On the hub of a robot joint a crossed roller bearing's inner ring, 60 mm in bore and about 65 mm outside, is pressed against a shoulder and must never creep off. The aluminium hub goes on 8 mm past the bearing's face and carries an M59 x 1 thread that begins 1.7 mm from that face; a turning housing surrounds it with a bore of 68.4 mm. Tilting the joint with 80 N m pushes on the ring with something over 1 kN at one side, and 8,000 joints are built a year.

A nut that screws onto the hub's end holds the bearing without any screws, for which the narrow space has no room. It is turned from C45 steel, so that the fine thread survives being tightened and undone.

The outside is 66 mm. That covers the bearing's inner ring completely and leaves 1.2 mm to the housing that turns round it. The ring is 8 mm long and ends level with the hub, so about 6 mm of thread is engaged. At the 5.6 kN of tightening that thread is loaded to only about 7 MPa.

For tightening, a slot 4 mm wide and 1.5 mm deep is milled straight across the free end, which gives a pin spanner two opposite places to grip. At 45 N m and a friction of 0.12 the nut clamps with about 5.6 kN. That is 2.8 kN on each half of the bearing's ring, where tilting pushes with something over 1 kN. A drop of low-strength thread locker on the degreased thread keeps the nut from working loose, and still lets it be undone. Medium-strength locker all round would hold so wide a thread with over 200 N m, which is more than the slot bears.

The part in CadQuery (millimetres):

```python
"""Large threaded ring. Clamps the main bearing's inner ring against its shoulder; it is tightened to 45 N m (5.6 kN).

The bearing's face lies at z = -18, and the slotted free end at z = -26."""

import cadquery as cq

EDGE = 0.4
main, main_top, nose, nut = (60, 76, 8), -10, -26, 33
SPANNER_SLOT = (4, 1.5)

main_low = main_top - main[2]

ring = (
    cq.Workplane("XY", origin=(0, 0, nose))
    .circle(nut)
    .circle(main[0] / 2 - 0.5)
    .extrude(main_low - nose)
    .edges("%CIRCLE")
    .chamfer(EDGE)
)
slot = cq.Workplane("XY", origin=(0, 0, nose)).box(2 * nut + 2, SPANNER_SLOT[0], 2 * SPANNER_SLOT[1])
ring = ring.cut(slot)  # for the pin spanner

result = ring
```
